This flat base carries an indoor robot's rear drives, battery and body. 1,000 a year. Positions in mm from the robot's centre, X forward, Y left.
- Rear drive brackets: M4 screws at X −117 ±12, Y ±45 and ±61; 3 mm dowels at X −117 ±12, Y ±53.
- Front pivot block: M4 screws at X 85 ±7, Y ±12; dowels at X 85, Y ±12.
- Body posts, M4: X 57 and −58, Y ±62 and ±82; X −155.5, Y ±38.
- Inner posts, M3: X 37, Y ±38.5; X 83, Y ±21.
- Side drawers run at X 39.7 and −30.3, out to Y ±95.
- Keep clear of the wheels, 80 across, at X ±117 outside Y ±78, and of the front drives' rocker plate. That lies level with this one and tilts 4° each way; it begins at X 76 outside Y ±30, and at X 102 between.
- A 90 x 88 board stack, centred at X −51, drops out below. Its plugs reach Y −51.5 from X −78 to −27. The cover's M3 screws enter from below at X −88, Y ±51.5 and X 1.5, Y ±40.
- Load: 80 N through the body posts.

Everything here is a hole or an edge in one plane, so I laser-cut it from 3 mm DC01 steel and paint it. No press tool is needed.

The opening is 94 x 92, 2 mm clear of the boards all round, with a notch to Y −54 for the plugs. That leaves strips 12 mm wide beside its front end. The rear wheels bear half the load, 40 N, 59 mm behind the posts at X −58: 2,360 N·mm over two strips of 12 x 3 (36 mm³) gives 66 MPa, which mild steel bears.

Four ledges reach out to Y 95.6 under the drawers' runners. Between them the plate is cut back to Y 58, since nothing rests there.

The cover's screws go into M3 threads in the plate itself: 3 mm gives six turns. Dowel holes are reamed to 2.97 for a press fit, and the other screws pass through 4.5 and 3.4 mm holes. A 9 mm hole lies between each bracket's dowels.

The part in FreeCAD (millimetres):

```python
"""Floor plate."""

import FreeCAD as App
import Part
from FreeCAD import Vector

WHEELBASE = 234
AXLE_X = WHEELBASE / 2
M4_CLEAR = 4.5
M3_CLEAR = 3.4
FRAME_POSTS = [(x, s * y) for x in (57, -58) for y in (62, 82) for s in (-1, 1)]
TAIL_POSTS = [(-155.5, -38), (-155.5, 38)]
PLATE_T = 3
PLATE_Y = 73.5  # outer face of the motor brackets
LEDGE_Y = 95.6  # the plate's ledges carry the side boxes
FLOOR_OUTLINE = [(98, 26), (68, 26), (68, 88), (48, LEDGE_Y), (36, LEDGE_Y), (36, 58), (-12, 58), (-27, 70), (-27, LEDGE_Y), (-39, LEDGE_Y), (-67, 88), (-67, PLATE_Y),
                 (-140, PLATE_Y), (-140, 46), (-162, 46), (-162, 30), (-140, 30)]  # left half
PLATE_CORNER = 4
OPENING = (-51, 94, 92)  # centre x, length, width
PLUG_NOTCH = (-52.5, 57, 54)  # lets the computer's plugs through: centre x, length, reach to the right
HATCH_SCREWS = [(x, s * y) for x, y in ((-88, 51.5), (1.5, 40)) for s in (-1, 1)]
BRACKET_SCREWS = [(x, y) for x in (-12, 12) for y in (45, 61)]  # from the axle and the centre line
BRACKET_EYE = (53, 9)  # from the centre line, diameter
DOWEL_PITCH = 24
DOWEL_SEATS = (2.97, 3.03)  # reamed: pressed into the plates, sliding in brackets and blocks
PIVOT_GAP = 6  # between the blocks
PIVOT_X = 100  # middle of that gap
PIVOT_BLOCK_L = 24
BLOCK_SCREW_PITCH = (14, 24)
PLATFORM_POSTS = [(x, s * y) for x, y in ((37, 38.5), (83, 21)) for s in (-1, 1)]
SIDES = (-1, 1)


def both_halves(half):
    return half + [(x, -y) for x, y in reversed(half)]


def bracket_screws(axle):
    return [(axle * AXLE_X + x, s * y) for s in SIDES for x, y in BRACKET_SCREWS]


PIVOT_BLOCK_X = PIVOT_X - (PIVOT_GAP + PIVOT_BLOCK_L) / 2
BLOCK_SCREWS = [(u * BLOCK_SCREW_PITCH[0] / 2, v * BLOCK_SCREW_PITCH[1] / 2) for u in SIDES for v in SIDES]
PIVOT_BLOCK_SCREWS = [(PIVOT_BLOCK_X + x, y) for x, y in BLOCK_SCREWS]
BRACKET_DOWELS = [(s * DOWEL_PITCH / 2, BRACKET_EYE[0] - PLATE_Y) for s in SIDES]
BLOCK_DOWELS = [(0, s * DOWEL_PITCH / 2) for s in SIDES]
FLOOR_DOWELS = [(-AXLE_X + x, s * (PLATE_Y + y)) for s in SIDES for x, y in BRACKET_DOWELS] + [(PIVOT_BLOCK_X + x, y) for x, y in BLOCK_DOWELS]


def round_corners(shape, radius):
    """Fillets all upright edges."""
    return shape.makeFillet(radius, [e for e in shape.Edges if e.BoundBox.ZLength > PLATE_T / 2])


def holes(*groups):
    """Cutters for round holes, given as (diameter, places)."""
    return [Part.makeCylinder(diameter / 2, PLATE_T, Vector(x, y, 0)) for diameter, places in groups for x, y in places]


points = [Vector(x, y, 0) for x, y in both_halves(FLOOR_OUTLINE)]
outline = Part.Face(Part.makePolygon(points + points[:1]))
plate = round_corners(outline.extrude(Vector(0, 0, PLATE_T)), PLATE_CORNER)

opening = Part.makeBox(OPENING[1], OPENING[2], PLATE_T, Vector(OPENING[0] - OPENING[1] / 2, -OPENING[2] / 2, 0))
notch = Part.makeBox(PLUG_NOTCH[1], PLUG_NOTCH[2], PLATE_T, Vector(PLUG_NOTCH[0] - PLUG_NOTCH[1] / 2, -PLUG_NOTCH[2], 0))
opening = round_corners(opening.fuse(notch).removeSplitter(), 3)

plate = plate.cut(opening)
plate = plate.cut(holes((M4_CLEAR, FRAME_POSTS + TAIL_POSTS + bracket_screws(-1) + PIVOT_BLOCK_SCREWS), (M3_CLEAR, PLATFORM_POSTS), (3, HATCH_SCREWS),
                        (DOWEL_SEATS[0], FLOOR_DOWELS), (BRACKET_EYE[1], [(-AXLE_X, s * BRACKET_EYE[0]) for s in SIDES])))

result = plate
Part.show(result)
```
